Between the base and the torso of a hospital robot, a steel column and a drain hose stand bare; this piece hides them and keeps mist out. Heights count from the base's lid, on the column's axis: the torso's flat underside is at 160.5 mm, and four screw heads, 10 mm across and 6 mm deep, hang from it on a 95 mm radius. The piece is lowered over the column's 140 mm top flange and screwed to the lid with four M4 screws on an 80 mm radius. The column carries all loads, so none may pass through this piece, which is wiped daily. Yearly need: 12.

A round cover without load wants a thin, smooth shell. A cone rolled from sheet would have a seam to weld and dress, so I spin it from a 1.5 mm disc of 5052 over a simple chuck. It widens from 188 mm at the foot to 206 mm at the rim, which also lets it come off the chuck.

The shell is 159 mm high. That leaves a gap of 1.5 mm under the torso, so a push on the robot goes down the column and not into the thin wall. Left open, though, the gap would let mist in all round. So I ask the torso's designer for a ring of soft closed-cell EPDM foam, 5 mm wide and 3 mm thick, stuck to the torso's underside just outside the screw heads, from 100 to 105 mm radius. The rim squeezes it to 1.5 mm, which closes the gap, and it is far too soft to carry a push. Nothing needs to fasten the rim: the four screw heads reach out to 100 mm, about 1 mm inside the wall, and keep it centred.

At the foot the wall turns inward with a 5 mm outer radius to a flat ring with a 144 mm hole. The hole passes the 140 mm flange, and the ring takes the four screws in 4.5 mm holes. White powder coat finishes it.

The part in CadQuery (millimetres):

```python
"""Waist."""

import math
import cadquery as cq

CLEAR = {2.5: 2.9, 3: 3.4, 4: 4.5, 5: 5.5, 6: 6.6, 8: 9, 10: 10.5}  # clearance holes by thread
LID_TOP = 267.5
SHELL_T = 1.5
TORSO_Z = 428
WAIST_R0, WAIST_R1, WAIST_CORNER, WAIST_HOLE, WAIST_SCREW_R, WAIST_GAP = 94, 103, 5, 144, 80, 1.5


def sin(degrees):
    return math.sin(math.radians(degrees))


def cos(degrees):
    return math.cos(math.radians(degrees))


def pail(hole, r0, r1, height, corner):
    """Half section of a spun shell that stands on its bottom."""
    slope = math.degrees(math.atan2(height, r1 - r0))
    x = r0 - corner * math.tan(math.radians(slope / 2))  # centre of the corner

    def bend(r, angle):
        return x + r * sin(angle), corner - r * cos(angle)

    inner = corner - SHELL_T
    return (
        cq.Workplane("XZ")
        .moveTo(hole / 2, 0)
        .lineTo(x, 0)
        .threePointArc(bend(corner, slope / 2), bend(corner, slope))
        .lineTo(r1, height)
        .lineTo(r1 - SHELL_T * sin(slope), height + SHELL_T * cos(slope))
        .lineTo(*bend(inner, slope))
        .threePointArc(bend(inner, slope / 2), (x, SHELL_T))
        .lineTo(hole / 2, SHELL_T)
        .close()
    )


WAIST_SHAPE = (WAIST_HOLE, WAIST_R0, WAIST_R1, TORSO_Z - LID_TOP - WAIST_GAP, WAIST_CORNER)


def make_waist():
    """It carries nothing; the four screw heads under the torso keep its rim centred, and the foam ring asked for there is to seal it."""
    waist = pail(*WAIST_SHAPE).revolve(360, (0, 0, 0), (0, 1, 0))
    holes = (
        cq.Workplane("XY")
        .polarArray(WAIST_SCREW_R, 45, 360, 4)
        .circle(CLEAR[4] / 2)
        .extrude(SHELL_T)
    )
    return waist.cut(holes)


result = make_waist()
```
